We need the rear end cover of a servo motor; it also carries the rear shaft bearing. Datum is the housing's rear face, on the shaft axis.

- Housing: 161 mm bore, 9 deep; four M8 threads at the corners of 116 wide x 158 high.
- Bearing: 72 outside, 19 wide, its rear side 15 behind the datum. A clamp plate, 100 outside and 62 inside, holds it from the front with four M5 screws on an 86 circle at 0° and 90°.
- A 44 mm nut turns with the shaft behind the bearing.
- Tachometer housing: 128 mm spigot, 5.4 long, seated 20 behind the datum; four M5 screws on a 106 circle at 45°.
- A connector plate overhangs the top by 8 mm, 95.8 above the axis.

Loads on the bearing are 370 N radial and 400 N rearward. The joint to the housing must hold IP65 at 106 °C. 2,000 a year.

The cover must centre a bearing, seal a joint and take threads from both sides. Die casting in A380 gives all of that in one piece, with thin ribs and cored holes, and 2,000 a year can carry the die.

The spigot is 160.9 mm across and 8 long, with a groove for a 2 mm O-ring. It is turned in one chucking with the 72 mm bearing seat, so the two run true. The seat is 18.75 deep, so the 19 mm ring stands 0.25 proud and the plate clamps it. The shoulder behind is 5 thick, and its 62 mm bore clears the nut.

A web 5.5 to 7 mm thick joins the 138 mm hub to a 190 mm rim, which passes under the connector plate. Twenty-four ribs, 3.6 thick, slope from hub to rim and stiffen the web. The M8 screws lie 98 from the axis, outside the rim, so each gets a lug of 9 mm radius. The tachometer's M5 threads are blind, 11 deep, in bosses.

The model, in FreeCAD:

```python
"""Rear shield. z = 0 is the housing's rear face; z points forward along the shaft, y up.

HOUSING_END and REAR_BEARING_AT are measured from the face of the motor's front flange.
"""

import FreeCAD as App
import Part
from FreeCAD import Vector
from math import atan2, cos, degrees, hypot, radians, sin, tan

FLANGE_T = 15
SHIELD_PLAY = 0.1
LEAD_IN, STOCK, DRAFT = 0.5, 0.6, 1.5
PITCH = {2.5: 0.45, 3: 0.5, 4: 0.7, 5: 0.8, 8: 1.25, 12: 1.75}
CLEAR = {2.5: 2.9, 3: 3.4, 4: 4.5, 5: 5.5, 8: 9}
DRILL_POINT = 118
PILOT_PIN = {4: (3.1, 8), 5: (4, 10.5)}  # cored ahead of the tap drill: diameter, depth
BIG_CORD = 2
HOUSING_L = 415
REGISTER_D = 161
SHIELD_SPIGOT_L = 8
SHIELD_SCREWS = (116, 158)
HOUSING_END = -FLANGE_T - HOUSING_L
REAR_BEARING, REAR_BEARING_AT = (30, 72, 19), -445
SPIGOT_BORE = 149
RIM_D, RIM_T, RIM_WEB = 190, 10, 7
LUG_R, LUG_FLANKS, LUG_RUN_OUT = 9, (50, 168), 15
REAR_HUB_D, REAR_L, REAR_RIBS, REAR_RIB_T = 138, 25, 24, 3.6
RETAINER_D = 100
RETAINER_BORE = 62
RETAINER_CIRCLE = 86
BOSS_D, BOSS_CIRCLE, RECESS_L = 10, 106, 5
TACHO_SPIGOT = 128

ORIGIN, FORWARD, REARWARD = Vector(0, 0, 0), Vector(0, 0, 1), Vector(0, 0, -1)


def polar(radius, angle, z=0):
    return Vector(radius * cos(radians(angle)), radius * sin(radians(angle)), z)


def circle_of_four(diameter, z, start=0):
    return [polar(diameter / 2, start + 90 * i, z) for i in range(4)]


def half_section(*points):
    """Corners (radius, z); a third number rounds the corner."""
    places = [Vector(point[0], 0, point[1]) for point in points]
    turns = []
    for i, point in enumerate(points):
        at = places[i]
        if len(point) > 2:
            corner = point[2]
            back = (places[i - 1] - at).normalize()
            ahead = (places[(i + 1) % len(places)] - at).normalize()
            half = back.getAngle(ahead) / 2
            reach = corner / tan(half)
            middle = at + (back + ahead).normalize() * (corner / sin(half) - corner)
            turns.append((at + back * reach, middle, at + ahead * reach))
        else:
            turns.append((at,))
    edges = []
    for i, turn in enumerate(turns):
        if len(turn) > 1:
            edges.append(Part.Arc(*turn).toShape())
        edges.append(Part.LineSegment(turn[-1], turns[(i + 1) % len(turns)][0]).toShape())
    return Part.Face(Part.Wire(edges))


def band(inner, outer, z0, z1):
    """Half section of a plain ring."""
    return half_section((inner, z0), (outer, z0), (outer, z1), (inner, z1))


def turned(section):
    return section.revolve(ORIGIN, FORWARD, 360)


def cord_groove(diameter, middle, cord):
    """Floor, rim and flanks of the groove for an O-ring in a spigot: 20% squeeze, 73% fill."""
    width = 2.7 if cord == BIG_CORD else 2
    return diameter / 2 - 0.8 * cord, diameter / 2 + 1, middle - width / 2, middle + width / 2


def tap_drill(size, depth, pitch=None):
    """Diameter and full depth of the core hole under a thread."""
    pitch = pitch or PITCH[size]
    return round(size - pitch, 2), round(depth + 2 * pitch, 1)


def tapped_hole(mouth, direction, size, depth, pitch=None):
    """A thread at its major diameter, with the core hole and the drill's point below it."""
    core, drilled = tap_drill(size, depth, pitch)
    point = core / 2 / tan(radians(DRILL_POINT / 2))
    hole = turned(half_section((0, 0), (size / 2, 0), (size / 2, -depth), (core / 2, -depth), (core / 2, -drilled), (0, -drilled - point)))
    hole.Placement = App.Placement(mouth, App.Rotation(REARWARD, direction))
    return hole


def cored_hole(mouth, direction, diameter, depth):
    """What a tapered pin of the die leaves."""
    tip = diameter / 2 - depth * tan(radians(DRAFT))
    return Part.makeCone(diameter / 2, tip, depth, mouth, direction)


SHIELD_SPIGOT_R = (REGISTER_D - SHIELD_PLAY) / 2
REAR_SEAT_R, REAR_FACE = REAR_BEARING[1] / 2, RECESS_L - REAR_L
REAR_SHOULDER = REAR_BEARING_AT - HOUSING_END
REAR_RING_END, REAR_SHOULDER_R = REAR_SHOULDER + REAR_BEARING[2] - 0.25, RETAINER_BORE / 2
REAR_SPIGOT = [(SPIGOT_BORE / 2 - 1, SHIELD_SPIGOT_L), (SHIELD_SPIGOT_R - LEAD_IN, SHIELD_SPIGOT_L), (SHIELD_SPIGOT_R, SHIELD_SPIGOT_L - LEAD_IN), (SHIELD_SPIGOT_R, 0), (109, 0)]
REAR_SEAT = [(REAR_SEAT_R + LEAD_IN, REAR_RING_END), (REAR_SEAT_R, REAR_RING_END - LEAD_IN), (REAR_SEAT_R, REAR_SHOULDER), (REAR_SHOULDER_R, REAR_SHOULDER), (REAR_SHOULDER_R, REAR_FACE)]
REAR_RECESS = [(TACHO_SPIGOT / 2 + LEAD_IN, -REAR_L), (TACHO_SPIGOT / 2, LEAD_IN - REAR_L), (TACHO_SPIGOT / 2, REAR_FACE), (REAR_SHOULDER_R, REAR_FACE)]
REAR_GROOVE = cord_groove(REGISTER_D, SHIELD_SPIGOT_L / 2, BIG_CORD)
BOSS_THREAD = 11


def lug_outline(radius, z):
    """The flanks are tangents to the round, so the whole outline scales with its radius."""
    screw = Vector(hypot(*SHIELD_SCREWS) / 2, 0, z)
    run = LUG_RUN_OUT * radius / LUG_R
    (outer, inner, run_out), (outer_2, inner_2, run_out_2) = (
        (screw + polar(radius, side * LUG_FLANKS[0]),
         screw + polar(radius, side * LUG_FLANKS[1]),
         screw + polar(radius, side * LUG_FLANKS[0]) + polar(run, side * (LUG_FLANKS[0] + 90)))
        for side in (1, -1))
    return Part.Wire([
        Part.Arc(outer_2, screw + polar(radius, 0), outer).toShape(),
        Part.LineSegment(outer, run_out).toShape(),
        Part.LineSegment(run_out, inner).toShape(),
        Part.Arc(inner, screw + polar(radius, 180), inner_2).toShape(),
        Part.LineSegment(inner_2, run_out_2).toShape(),
        Part.LineSegment(run_out_2, outer_2).toShape(),
    ])


def rear_shield_lug():
    """Round its screw on +x, with flanks that run out into the rim."""
    inset = (RIM_T + STOCK) * tan(radians(DRAFT))
    return Part.makeLoft([lug_outline(LUG_R, STOCK), lug_outline(LUG_R - inset, -RIM_T)], True, True)


def rib_outline(inset, z):
    x0, x1, y = 80 - 14 + inset, 80 + 14 - inset, REAR_RIB_T / 2 - inset
    return Part.makePolygon([Vector(x0, -y, z), Vector(x1, -y, z), Vector(x1, y, z), Vector(x0, y, z), Vector(x0, -y, z)])


def boss(foot, radius, height):
    return Part.makeCone(radius, radius - height * tan(radians(2)), height, foot, FORWARD)


def rear_shield_casting():
    k, rim, hub, lug = STOCK, RIM_D / 2, REAR_HUB_D / 2, rear_shield_lug()

    rib_z, rib_l = 1 - RIM_WEB, REAR_L - RIM_WEB + 2
    rib = Part.makeLoft([rib_outline(0, rib_z), rib_outline(rib_l * tan(radians(DRAFT)), rib_z - rib_l)], True, True)
    ribs = Part.makeCompound([rib.rotated(ORIGIN, FORWARD, i * 360 / REAR_RIBS) for i in range(REAR_RIBS)])
    ribs = ribs.common(turned(half_section((hub - 2, 0), (rim - 2, 0), (rim - 2, 0.5 - RIM_T), (hub, 0.5 - REAR_L), (hub - 2, 0.5 - REAR_L))))

    body = turned(half_section(
        (rim, k), (rim - 0.3, -RIM_T), (rim - 3.5, -RIM_T), (rim - 4, -RIM_WEB, 1), (hub + 0.5, -RIM_WEB, 1.5), (hub, -REAR_L),
        (TACHO_SPIGOT / 2 - k, -REAR_L), (TACHO_SPIGOT / 2 - k - 0.3, REAR_FACE - k), (REAR_SHOULDER_R - k, REAR_FACE - k), (REAR_SHOULDER_R - k + 0.3, REAR_SHOULDER + k),
        (REAR_SEAT_R - k - 0.6, REAR_SHOULDER + k), (REAR_SEAT_R - 0.4, REAR_RING_END + k), (REAR_SEAT_R + 5, REAR_RING_END + k), (REAR_SEAT_R + 5.7, REAR_SHOULDER, 1.5),
        (hub - 5, REAR_SHOULDER, 1.5), (hub - 4.4, -1.5, 1.5), (SPIGOT_BORE / 2, -1.5, 1.5), (SPIGOT_BORE / 2 + 0.6, SHIELD_SPIGOT_L + k),
        (SHIELD_SPIGOT_R + 0.4, SHIELD_SPIGOT_L + k), (SHIELD_SPIGOT_R + 0.7, k)))

    lugs = [lug.rotated(ORIGIN, FORWARD, degrees(atan2(place.y, place.x))) for place in corners(*SHIELD_SCREWS)]
    bosses = [boss(foot, BOSS_D / 2 + 0.7, REAR_RING_END + k - REAR_SHOULDER + 1) for foot in circle_of_four(RETAINER_CIRCLE, REAR_SHOULDER - 1)]
    bosses += [boss(foot, BOSS_D / 2 + 0.5, 12) for foot in circle_of_four(BOSS_CIRCLE, REAR_SHOULDER - 1, 45)]
    casting = body.multiFuse(ribs.Solids + lugs + bosses).removeSplitter()

    holes = [cored_hole(place, FORWARD, CLEAR[8] + 0.4, RIM_T + k) for place in corners(*SHIELD_SCREWS, -RIM_T)]
    holes += [cored_hole(place, REARWARD, *PILOT_PIN[5]) for place in circle_of_four(RETAINER_CIRCLE, REAR_RING_END + k)]
    holes += [cored_hole(place, FORWARD, 5.6, 11) for place in circle_of_four(RETAINER_CIRCLE, REAR_FACE - k)]
    holes += [cored_hole(place, FORWARD, *PILOT_PIN[5]) for place in circle_of_four(BOSS_CIRCLE, REAR_FACE - k, 45)]
    return casting.cut(holes)


def corners(x, y, z=0):
    return [Vector(i * x / 2, j * y / 2, z) for i in (-1, 1) for j in (-1, 1)]


shield = rear_shield_casting()
shield = shield.common(turned(half_section(*REAR_SEAT[::-1], (RETAINER_D / 2, REAR_RING_END), *REAR_SPIGOT, (REAR_SPIGOT[-1][0], -REAR_L - 1), (REAR_RECESS[0][0] + 1, -REAR_L - 1), *REAR_RECESS[1:-1])))
shield = shield.cut(turned(band(*REAR_GROOVE)))
threads = [tapped_hole(place, REARWARD, 5, BOSS_THREAD + 1) for place in circle_of_four(RETAINER_CIRCLE, REAR_RING_END)]
threads += [tapped_hole(place, FORWARD, 5, BOSS_THREAD) for place in circle_of_four(BOSS_CIRCLE, REAR_FACE, 45)]
shield = shield.cut(threads).removeSplitter()

result = shield
Part.show(result)
```
